Sheets stacked 55 mm long form the stator core of an eight-pole servo motor that gives 7.16 N m at peak and turns at up to 5,000 rpm, so its field alternates at up to 333 Hz. The stack is coated with epoxy and shrunk into a 75 mm aluminium bore, where two 3 mm pins stand in from below, 9.7 mm to the left of the axis as seen from the rear, with their ends 34.7 mm under it; a 40 mm rotor turns inside. Twelve coils of 38 turns of 0.75 mm wire are laid by a 1.8 mm needle over paper 0.25 mm thick, and a moulded insulator at each end brings three 1.6 mm pegs on a 34.2 mm radius at 15, 135 and 225°, anticlockwise from the right in the same view. A year's motors take 2,200,000 sheets.

At 333 Hz solid iron would heat badly, so the core is made of 0.5 mm M400-50A, coated to insulate each sheet. Over two million a year call for a progressive die.

The outside is 75.1 mm for the shrink fit, and the 41 mm bore leaves 0.5 mm of air round the rotor. Twelve teeth, 6 mm wide, stand between slots with 2.4 mm mouths, which let the needle through. The yoke behind the slots is about 3.7 mm; with three teeth to every two poles its flux peaks at 0.58 of a tooth's, so it needs at least 3.5 mm.

Everything else is cut behind teeth, where the ring is widest. A keyway 3.1 mm wide slides over the pins. The peg holes are radial slots, 1.7 by 2.3 mm: their flanks centre an insulator even if it has shrunk. Six small grooves in the rim take the welds that join the stack.

The model, in CadQuery:

```python
"""Stator lamination."""

from math import cos, radians, sin
import cadquery as cq

SIZE = 80
HALF = SIZE / 2
STATOR_D = 75
STATOR_BORE = 41
SHEET = 0.5
SHRINK = 0.1  # a frame at 100 C gives 0.07 of it back; the seat's adhesive and two dowels then take the 191 N of peak torque
DOWEL_L = 5
DOWEL_X = -9.7
DOWEL_SUNK = 0.3
KEYWAY_W, KEYWAY_FLOOR = 3.1, HALF - DOWEL_SUNK - DOWEL_L - 0.2  # it slides over the dowels and clocks the stack
TEETH, TOOTH_W, TIP_AT, SLOT_IN, SLOT_OUT, SLOT_BACK, SLOT_MOUTH, SLOT_R = 12, 6, 21.5, 22.5, 33.1, 33.8, 2.4, 0.5
TOOTH_PITCH = 360 / TEETH
TOOTH_ANGLES = [TOOTH_PITCH * (k + 0.5) for k in range(TEETH)]
PEG_R = 34.2
PEG_HOLE = 1.7
WELD_GROOVE = 1.2
PEG_ANGLES = (15, 135, 225)  # uneven, so that each insulator goes on one way only
PEG_SLOT = 2.3  # the stack takes the pegs in radial slots, whose flanks centre an insulator however it has shrunk


def polar(r, angle):
    return r * cos(radians(angle)), r * sin(radians(angle))


def ring_of(r, angles):
    return [polar(r, a) for a in angles]


def turned(u, v, angle):
    """A place on the tooth at that angle: u outwards along it, v across it."""
    return u * cos(radians(angle)) - v * sin(radians(angle)), u * sin(radians(angle)) + v * cos(radians(angle))


def winding_slot():
    """One winding slot, on the x axis between two teeth, with its mouth."""
    turn = TOOTH_PITCH / 2
    mouth = [(x, SLOT_MOUTH / 2) for x in (STATOR_BORE / 2 - 1, TIP_AT)]
    flank = [turned(u, -TOOTH_W / 2, turn) for u in (SLOT_IN, SLOT_OUT)]
    side = [*mouth, *flank, (SLOT_BACK, (SLOT_OUT - SLOT_BACK * cos(radians(turn))) / sin(radians(turn)))]
    return (
        cq.Workplane("XY")
        .polyline([(x, -y) for x, y in side] + side[::-1])
        .close()
        .extrude(SHEET)
        .edges("|Z")
        .filter(lambda e: abs(e.Center().y) > SLOT_MOUTH)
        .fillet(SLOT_R)
    )


def keyway():
    return (
        cq.Workplane("XY")
        .center(DOWEL_X, -KEYWAY_FLOOR - DOWEL_L / 2)
        .rect(KEYWAY_W, DOWEL_L)
        .extrude(SHEET)
        .edges("|Z")
        .fillet(0.25)
    )


def peg_slot():
    return cq.Workplane("XY").center(PEG_R, 0).slot2D(PEG_SLOT, PEG_HOLE).extrude(SHEET)


def weld_grooves():
    return (
        cq.Workplane("XY")
        .pushPoints(ring_of(STATOR_D / 2, TOOTH_ANGLES[1::2]))
        .circle(WELD_GROOVE / 2)
        .extrude(SHEET)
    )


sheet = cq.Workplane("XY").circle((STATOR_D + SHRINK) / 2).circle(STATOR_BORE / 2).extrude(SHEET)

slot = winding_slot()
for k in range(TEETH):
    sheet = sheet.cut(slot.rotate((0, 0, 0), (0, 0, 1), k * TOOTH_PITCH))

peg = peg_slot()
for angle in PEG_ANGLES:
    sheet = sheet.cut(peg.rotate((0, 0, 0), (0, 0, 1), angle))

result = sheet.cut(weld_grooves()).cut(keyway())
```
